- Job: a narrow body segment between a robot fish's last tail shell and its soft tail fin. It continues the body's outline while the fin's root flexes.
- Datum: rear face of the last shell, x aft, z up from the body's axis.
- Outline to follow: half width 15, z = -39 to 41 at x = -1; half width 9, z = -32 to 35 at x = 16. Sections are slightly fuller than an ellipse.
- Next segment starts at x = 8.
- Fin blade: steel strip 0.76 mm thick, z = -14 to 18, on the middle plane. It runs right through and bends from side to side.
- The segment is carried by the blade alone and must not stiffen it.
- No load but water and touch.
- Fresh water, 10 to 30 °C; visible, gold.
- Quantity: 100 a year.

The segment has to ride on a bending strip without clamping it. It is a solid slice of the body, 7 mm long, with one slot. The slot is 1.2 mm wide for the 0.76 mm blade and 0.2 mm longer at each end. That leaves room round the blade for the slice to rock a little as the blade curves, and it needs no fastener: its neighbours keep it in place along the blade, within 1 mm.

The visible skin starts 1 mm behind the shell. Ahead of it the front face steps in by 1.2 mm, so the slice meets the shell on a smaller face and its outer edge stays free when it tilts. The step also makes the seam read as a dark line.

To rock freely, the slice needs play along the blade. Its flat front face is 13.2 mm in half width, so a tilt of 2° pivots on that face's edge and pushes the middle back by 13.2 × sin 2° = 0.46 mm. The rear face, 12.1 mm in half width, bears on the next segment in the same way and needs 12.1 × sin 2° = 0.42 mm more, 0.88 mm in all. A slice that filled the whole 8 mm between the shell and the next segment would have no room for this, and would resist the blade's bending. So the front face lies at x = 0.5 and the rear face at x = 7.5, which leaves 0.5 mm at each end, 1 mm in all.

Its outline changes in both directions along the length, and only 100 are needed. I print it in resin, lying on its hidden face, then seal and paint it.

CAD program (CadQuery, mm):

```python
"""Front tail ring. Here x runs from the fish's snout: the rear face of the last shell, x = 0 in the brief, lies at x = 596."""

import math
import cadquery as cq

SIDES = (-1, 1)
SKIN = [(0, 3, 36, 43), (5, 11, 24, 47), (15, 18, 4, 51), (30, 26, -18, 55), (50, 34, -39, 60), (75, 42, -57, 65), (105, 48, -69, 70),
        (150, 52, -79, 76), (200, 54, -87, 83), (260, 54, -94, 89), (310, 53, -97, 91), (355, 50, -98, 92), (420, 44, -96, 91),
        (485, 36, -90, 86), (520, 31, -82, 78), (548, 27, -70, 68), (575, 21, -52, 54), (595, 15, -39, 41), (612, 9, -32, 35)]
FULLNESS = 2.2  # of the sections; 2 would be an ellipse
TAIL_RINGS = (596, 604, 612)
BLADE_Z = (-14, 18)
ROCK_PLAY = 0.5  # free at each end, so that the slice can tilt by 2 degrees as the blade bends


def along(rows, x):
    """The sizes at x, on smooth curves through the rows that never overshoot them."""
    k = min(max(sum(r[0] <= x for r in rows) - 1, 0), len(rows) - 2)
    rate = lambda i, c: (rows[i + 1][c] - rows[i][c]) / (rows[i + 1][0] - rows[i][0])

    def slope(i, c):
        p, q = rate(max(i - 1, 0), c), rate(min(i, len(rows) - 2), c)
        return 2 * p * q / (p + q) if p * q > 0 else 0

    h = rows[k + 1][0] - rows[k][0]
    t = (x - rows[k][0]) / h
    return tuple((1 + 2 * t) * (1 - t) ** 2 * rows[k][c] + t * (1 - t) ** 2 * h * slope(k, c) + t * t * (3 - 2 * t) * rows[k + 1][c]
                 + t * t * (t - 1) * h * slope(k + 1, c) for c in (1, 2, 3))


def skin(x):
    return along(SKIN, x)


def inside(size, wall):
    """The sizes of the room within a wall."""
    def room(x):
        slopes = [b - a for a, b in zip(size(x - 0.5), size(x + 0.5))]
        return tuple(v + way * wall * math.hypot(1, s) for v, way, s in zip(size(x), (-1, 1, -1), slopes))
    return room


def spot(size, x, turn, side=-1):
    """A point of the section at x: turn is 0 on the back and 180 on the belly."""
    w, low, high = size(x)
    s, c = math.sin(math.radians(turn)), math.cos(math.radians(turn))
    r = (abs(s) ** FULLNESS + abs(c) ** FULLNESS) ** (-1 / FULLNESS)
    return cq.Vector(x, side * w * r * s, (low + high) / 2 + (high - low) / 2 * r * c)


def section(size, x):
    step = size(x)[0] * math.pi / 12
    return cq.Wire.assembleEdges([
        cq.Edge.makeSpline([spot(size, x, 15 * k, s) for k in range(13)],
                           tangents=[cq.Vector(0, s * step, 0), cq.Vector(0, -s * step, 0)],
                           parameters=list(range(13)), scale=False)
        for s in SIDES])


def body(size, x0, x1, step=12):
    """The solid from x0 to x1."""
    count = max(round((x1 - x0) / step), 3)
    return cq.Solid.makeLoft([section(size, x0 + (x1 - x0) * k / count) for k in range(count + 1)])


k = 0

x0, x1 = TAIL_RINGS[k:k + 2]
slot = (
    cq.Workplane("XY", origin=(x0 - 1, 0, BLADE_Z[0] - 0.2))
    .box(x1 - x0 + 2, 1.2, BLADE_Z[1] - BLADE_Z[0] + 0.4, centered=(False, True, False))
)
ring = (
    cq.Workplane(obj=body(skin, x0 + 1, x1 - ROCK_PLAY, 2))
    .union(cq.Workplane(obj=body(inside(skin, 1.2), x0 + ROCK_PLAY, x0 + 2)))
    .cut(slot)
)

result = ring
```
